This part turns a gear motor's rotation into a 64 mm stroke, 200 times a minute.

Datum: motor axis, heights from the face of a spacer on which the part sits.
- Shaft 14 mm, ending 9.5 mm up, with a 5 mm key that stands 2 mm out of it. A 26 mm washer on the shaft's end must clamp the part.
- Rod: joined by an M8 bolt 32 mm from the axis. A loose spacer, 12 mm in diameter, lifts the rod's centre 13 mm above the part.
- Peak torque 9 N m; rod force up to 420 N, reversing.
- An inductive switch, its face 45 mm from the axis and centred 4 mm up, must see the part pass once a turn. It senses to 4 mm.
- A wall stands 46 mm from the axis.

It runs under a cover, dry. Make 400 a year.

The profile is flat, so I laser-cut it from 10 mm S235, then ream, broach and tap it, and zinc plate it. The 10 mm thickness leaves the shaft's end 0.5 mm below the face, so the washer clamps the crank and not the shaft.

The key is the place to check: 9 N m at 7 mm radius is 1,290 N, on 2 × 9.5 mm of flank. That is 68 MPa, low enough for mild steel.

A hub of 17 mm radius tapers to an end of 11 mm radius round the M8 thread. The tip turns at 43 mm, 2 mm from the switch and 3 mm from the wall.

The rod pulls 13 mm above the face and would bend a bare bolt. The spacer therefore stands in a counterbore, 12.1 mm wide and 1.5 deep, which steadies its foot.

The model, in FreeCAD:

```python
"""Crank."""

import math
import FreeCAD as App
import Part
from FreeCAD import Vector

THROW = 32
LINK_T = 10
LINK_SEAT = 1.5
LINK_SEAT_D = 12.1
LEAD_IN = 0.5
REDUCER_SHAFT = 14
KEY = {14: (5, 3, 2.3), 20: (6, 3.5, 2.8)}          # DIN 6885: width, depth in the shaft, depth in the hub


def toward(length, degrees):
    return Vector(length * math.cos(math.radians(degrees)), length * math.sin(math.radians(degrees)), 0)


d = REDUCER_SHAFT
hub = 17
length, degrees, r = THROW, 0, 11

pin, lean = toward(length, degrees), math.degrees(math.acos((hub - r) / length))
hub_low, hub_high = toward(hub, degrees - lean), toward(hub, degrees + lean)
end_low, end_high = pin + toward(r, degrees - lean), pin + toward(r, degrees + lean)
outline = Part.Wire([
    Part.LineSegment(hub_low, end_low).toShape(),
    Part.Arc(end_low, pin + toward(r, degrees), end_high).toShape(),
    Part.LineSegment(end_high, hub_high).toShape(),
    Part.Arc(hub_high, toward(hub, degrees + 180), hub_low).toShape(),
])
part = Part.Face(outline).extrude(Vector(0, 0, LINK_T))

part = part.cut(Part.makeCylinder(d / 2, LINK_T))
part = part.cut(Part.makeBox(d / 2 + KEY[d][2], KEY[d][0], LINK_T, Vector(0, -KEY[d][0] / 2, 0)))
part = part.cut(Part.makeCone(d / 2 + LEAD_IN, d / 2, LEAD_IN))
part = part.cut(Part.makeCylinder(8 / 2, LINK_T, pin))
part = part.cut(Part.makeCylinder(LINK_SEAT_D / 2, LINK_SEAT, pin + Vector(0, 0, LINK_T - LINK_SEAT)))

result = part.removeSplitter()
Part.show(result)
```
